Hip width on our exoskeleton is set by two flat bars that slide in from left and right. Your part guides them behind the wearer and carries the back unit.

Take the machine's middle as zero, and heights from the bars' underside. The bars are 40 wide and 16 high, with their long edges rounded by 3 mm, on one centre line. An M6 locking stud hangs from each bar, 50 mm from its inner end, and travels from 56 to 126 mm off the middle; it should stop at both ends. A lever on the stud pulls the bar down with 4 kN.

The back plate, 200 mm wide from left to right, lies on top. Its 5.5 mm holes are 24.5 mm before and behind the centre line, at the middle and at 79 mm to each side. The outer four line up with M5 threads in gussets above it.

At the narrowest setting the hip frames come to 146 mm from the middle. Each bar brings up to 131 N m of twist. Sixty a year.

A twisting bar 40 mm wide, flat over 34 mm between its rounded edges, presses there with about 131 / 0.034 = 3.9 kN, so it wants a stiff channel closed on top. I mill one from 7075-T6 flat bar, 58 mm wide, and let the back plate be its lid. It covers the middle 200 mm; at the widest setting the last 24 mm of each bar are still under it.

The channel is 40.2 mm wide and 16.2 deep, which leaves 0.2 mm over the bars. The levers pull them onto a 6 mm floor, and so take out the play up to at most 4 kN × 17 mm = 68 N m. Nearer the full 131 N m a bar tips by about 0.3°, until its edge meets the lid. The walls are 8.9 mm thick, enough for the screws along their middle: two M5 threads at the centre, and four through holes for long screws that reach up into the gussets and clamp the whole stack.

At 280 mm long, it stays 6 mm clear of the hip frames at the narrowest setting. Two slots, 76 × 6.6 mm, pass the studs, and their ends are the stops. Three 25 mm holes between them save weight.

CAD program (CadQuery, mm):

```python
"""Rear beam. X points forward, Y left and Z up, from the middle of the hip axis: the bars' centre line is at X = -140, and their underside at Z = 176."""

import cadquery as cq

HIP_WIDTH = 383  # between the pelvic arms
WIDTH_RANGE = (320, 460)
PITCH = {3: 0.5, 4: 0.7, 5: 0.8, 6: 1.0, 8: 1.25, 12: 1.75}
CLEAR = {3: 3.4, 4: 4.5, 5: 5.5, 6: 6.6}
SLIDE_PLAY = 0.1
OUTPUT_FACE = -6.5
EYE_T = 12
EYE_FACE = OUTPUT_FACE - EYE_T
BLOCK_FACE = -32.5
BLOCK_POCKET = 22
BAR_X = -140
BAR_Y = 184
BAR_W = 40
BAR_H = 16
BAR_LOCK = 112
BEAM_L, BEAM_W, BEAM_FLOOR = 280, 58, 6
HIP_Y = HIP_WIDTH / 2 - EYE_FACE  # the hip drives' origin, from the middle
BAR_END = HIP_Y + BLOCK_FACE + BLOCK_POCKET
BEAM_TOP = BAR_Y + BAR_H / 2 + 2 * SLIDE_PLAY
GUSSET_Y = 79
BEAM_ROWS = (BAR_X - 24.5, BAR_X + 24.5)
BEAM_SCREWS, GUSSET_FEET = [(x, 0) for x in BEAM_ROWS], [(x, s * GUSSET_Y) for x in BEAM_ROWS for s in (-1, 1)]

BEAM_LOW = BAR_Y - BAR_H / 2 - BEAM_FLOOR

middle = BAR_END - BAR_LOCK + (sum(WIDTH_RANGE) / 2 - HIP_WIDTH) / 2
beam = (
    cq.Workplane("XY", origin=(BAR_X, 0, BEAM_LOW))
    .rect(BEAM_W, BEAM_L)
    .extrude(BEAM_TOP - BEAM_LOW)
    .edges("|Z")
    .fillet(4)
    .faces(">Z")
    .workplane(origin=(BAR_X, 0, BEAM_TOP))
    .pushPoints([(0, -34), (0, 0), (0, 34)])  # for lightness
    .circle(12.5)
    .cutThruAll()
    .faces(">Z")
    .workplane(origin=(BAR_X, 0, BEAM_TOP))
    .pushPoints([(0, -middle), (0, middle)])  # the locks' studs meet their ends
    .slot2D((WIDTH_RANGE[1] - WIDTH_RANGE[0]) / 2 + 6, CLEAR[6], 90)
    .cutThruAll()
    .faces(">Z")
    .workplane(origin=(BAR_X, 0, BEAM_TOP))
    .rect(BAR_W + 2 * SLIDE_PLAY, 2 * BEAM_L)
    .cutBlind(-(BEAM_TOP - BEAM_LOW - BEAM_FLOOR))
)

# M5 threads, 11 deep, with their core holes running on by two pitches
beam = (
    beam.faces(">Z")
    .workplane(origin=(0, 0, BEAM_TOP))
    .pushPoints(BEAM_SCREWS)
    .circle(5 / 2)
    .cutBlind(-11)
    .faces(">Z")
    .workplane(origin=(0, 0, BEAM_TOP))
    .pushPoints(BEAM_SCREWS)
    .circle((5 - PITCH[5]) / 2)
    .cutBlind(-(11 + 2 * PITCH[5]))
    .faces(">Z")
    .workplane(origin=(0, 0, BEAM_TOP))
    .pushPoints(GUSSET_FEET)
    .circle(5.3 / 2)
    .cutThruAll()
)

result = beam
```
